Wires run through the middle of a hollow wrist joint, past a rotor that turns at up to 3,000 rpm. We need a guard between them that turns slowly with the joint's output and also brings the output's angle to an encoder at the back. Datum is the floor of the socket in the output flange.

- Socket: 14.04 mm across, from z = 0 to 16. The tube is glued into it.
- Rotor: its narrowest bore is 16 mm and ends at z = 85.
- Plain bush: bore 14.05, from z = 87 to 92.7.
- Encoder ring: bore 14.02, from z = 92.7 to 101.7, held by an M3 set screw.

Two 2.4 mm power cores and a 2.2 mm data pair pass through, and their plugs are threaded in one by one, so leave all the bore you can. The torque is only the bush's friction. Thirty a year.

Socket, bush and encoder ring all call for 14 mm outside, which leaves 1 mm all round to the rotor. Inside I want as much room as possible for the plugs, so the wall is 1 mm and the bore 12.

Drawn aluminium tube comes in that size, but its outside is held only to about 0.1 mm, and the encoder ring leaves 0.02. So I take 16 x 2 tube, which has the same bore, cut it to length, face the ends and turn the outside on a mandrel to 14 h7, which is 13.982 to 14.000 mm. Finely turned 6061-T6 is smooth enough to turn slowly in a plain bush. The length is 101.7 mm, from the socket's floor to the far end of the encoder ring, so the ring's set screw has tube under it. Both ends are chamfered by 0.3 mm inside and out: outside so that the tube enters bush and ring, inside so that no edge cuts the insulation as the joint turns. It has no holes, so either end can go in first.

The model, in build123d:

```python
"""Small wire tube."""

from types import SimpleNamespace as Sizes
from build123d import *

LEAD_IN = 0.5  # chamfer of bores, spigots and shaft ends


def outline(points, radius=0, plane=Plane.XY):
    """A sketch through these corners, rounded by radius."""
    with BuildSketch() as sketch:
        Polygon(*(points if area(points) > 0 else points[::-1]), align=None)
        if radius:
            fillet(sketch.vertices(), radius)
    return plane * sketch.sketch


def area(points):
    return sum(a[0] * b[1] - a[1] * b[0] for a, b in zip(points, points[1:] + points[:1])) / 2


def steps(*rows):
    """The corners (diameter, z) of a stepped round face, from rows (diameter, from, to)."""
    return [corner for d, z0, z1 in rows for corner in ((d, z0), (d, z1))]


def profile(outside, inside=None, edge=LEAD_IN):
    """The half section (radius, z) of a round piece, its square outer corners chamfered."""
    inside = inside or [(0, outside[0][1]), (0, outside[-1][1])]
    corners, out = [Vector(d / 2, z) for d, z in outside + inside[::-1]], []
    for before, here, after in zip(corners[-1:] + corners, corners, corners[1:] + corners[:1]):
        a, b = here - before, after - here
        if edge and here.X and a.normalized().cross(b.normalized()).Z > 0.99 and min(a.length, b.length) >= 2.9 * edge:
            out += [here - a.normalized() * edge, here + b.normalized() * edge]
        else:
            out.append(here)
    return [(round(p.X, 4), round(p.Y, 4)) for p in out]


def spin(section, mode=Mode.ADD):
    revolve(outline(section, plane=Plane.XZ), Axis.Z, mode=mode)


SHOULDER_OFFSET = 176
ELBOW_OFFSET = 128
RATIO = 100
EFFICIENCY = 0.75  # of a reducer
LARGE = Sizes(name="Large", d=149, neck=145, top=92, rim=68, face=76, disc=6, skirt=138, skirt_h=17, edge=10, spigot=138, spigot_h=17, neck_bore=122, neck_m=5, neck_edge=10,
              frame=32, flange=142, flange_t=11, pcd=132, m=5, body=115, depth=26, rise=25, output=97, output_pcd=72, bore=36, stub=45, ring=14, mean=281,  # reducer
              motor=85, stack=40, wound=51, gap=63, rotor_bore=51, torque=4, peak=330, speed=120, spring=(0.65, 1.65, 0.9, 560), grams=(3000, 900, 170, 760, 260))  # motor
MEDIUM = Sizes(name="Medium", d=120, neck=110, top=72, rim=52, face=64, disc=5, skirt=110, skirt_h=13, edge=8, spigot=100, spigot_h=30, neck_bore=86, neck_m=4, neck_edge=15,
               frame=25, flange=110, flange_t=9, pcd=102, m=4, body=90, depth=22, rise=21, output=76, output_pcd=57, bore=29, stub=38, ring=12, mean=140,  # reducer
               motor=70, stack=26, wound=36, gap=51, rotor_bore=40, torque=1.8, peak=150, speed=180, spring=(0.45, 1.45, 0.9, 260), grams=(1370, 420, 105, 370, 115))  # motor
SMALL = Sizes(name="Small", d=90, neck=86, top=60, rim=42, face=55, disc=4, skirt=80, skirt_h=11, edge=6.5, spigot=80, spigot_h=11, neck_bore=68, neck_m=3, neck_edge=6.5,
              frame=17, flange=80, flange_t=7, pcd=74, m=3, body=66, depth=16, rise=20, output=54, output_pcd=40, bore=19, stub=25, ring=10, mean=51,  # reducer
              motor=50, stack=14, wound=22, gap=35, rotor_bore=26, torque=0.42, peak=54, speed=180, spring=(0.35, 1.1, 0.6, 85), grams=(540, 200, 45, 112, 35))  # motor
ELBOW = Sizes(d=MEDIUM.d, neck=90, rim=42, spigot=SMALL.spigot, spigot_h=24, neck_bore=SMALL.neck_bore, neck_m=4, neck_edge=12, bore=96)
WINCH = Sizes(**{**vars(LARGE), "name": "Winch", "stack": 23, "wound": 34, "torque": 2.4, "grams": (*LARGE.grams[:3], 460, 150)})
BELL_WALL = 4
WINDING_AT = 4
END_WALL = 10
WIRE_TUBE = 14
WIRE_TUBE_BORE = 12
SPRING_ROOM = 1.1
ENCODER_T = 3
ENCODER_HUB = (22, 6)
READER_T = 2.6
READER_GAP = 0.5
BOARD_T = 1.6
BOARD_AT = 15
BOARD_TOP = BOARD_AT + BOARD_T
OUTPUT_ENCODER_AT = BOARD_TOP + READER_T + READER_GAP
SEAL_T = 2
SEAL_GAP = 6
for j in (LARGE, MEDIUM, SMALL, WINCH):
    j.gear = "Large" if j is WINCH else j.name
    j.rated = min(j.mean, round(j.torque * RATIO * EFFICIENCY))
    j.seat = j.rise - j.face  # the reducer's flange lies here
    j.rear = j.seat + j.depth
    j.cup_h = WINDING_AT + j.wound + 1 + END_WALL
    j.back = j.rear + j.cup_h
    j.stack_at = WINDING_AT + (j.wound - j.stack) / 2
    j.cup_d, j.cup_pcd = j.motor + 15, j.motor + 8
    j.pilot, j.bell = j.bore + 10, j.stub + 2 * BELL_WALL
    j.end = SEAL_GAP - SEAL_T - j.face
    j.shim = round(SPRING_ROOM - j.spring[2], 1)
    j.shoulder = j.d / 2 + 1
    j.cooled = j in (LARGE, MEDIUM)
LARGE.shoulder, ELBOW.shoulder = SHOULDER_OFFSET - LARGE.face - LARGE.disc - LARGE.skirt_h, ELBOW.d / 2 + 5
ELBOW.end = MEDIUM.face + MEDIUM.disc + MEDIUM.skirt_h - ELBOW_OFFSET
LARGE.dowel_at, MEDIUM.dowel_at, SMALL.dowel_at = ((j.skirt + bore) / 4 for j, bore in ((LARGE, LARGE.neck_bore), (MEDIUM, ELBOW.bore), (SMALL, SMALL.neck_bore)))


def wire_tube_profile(j):
    length = j.face + j.back + OUTPUT_ENCODER_AT + ENCODER_T + ENCODER_HUB[1]
    return profile(steps((WIRE_TUBE, 0, length)), steps((WIRE_TUBE_BORE, 0, length)), 0.3)


def turned(section):
    with BuildPart() as piece:
        spin(section)
    return piece.part


j = SMALL

result = turned(wire_tube_profile(j))
```
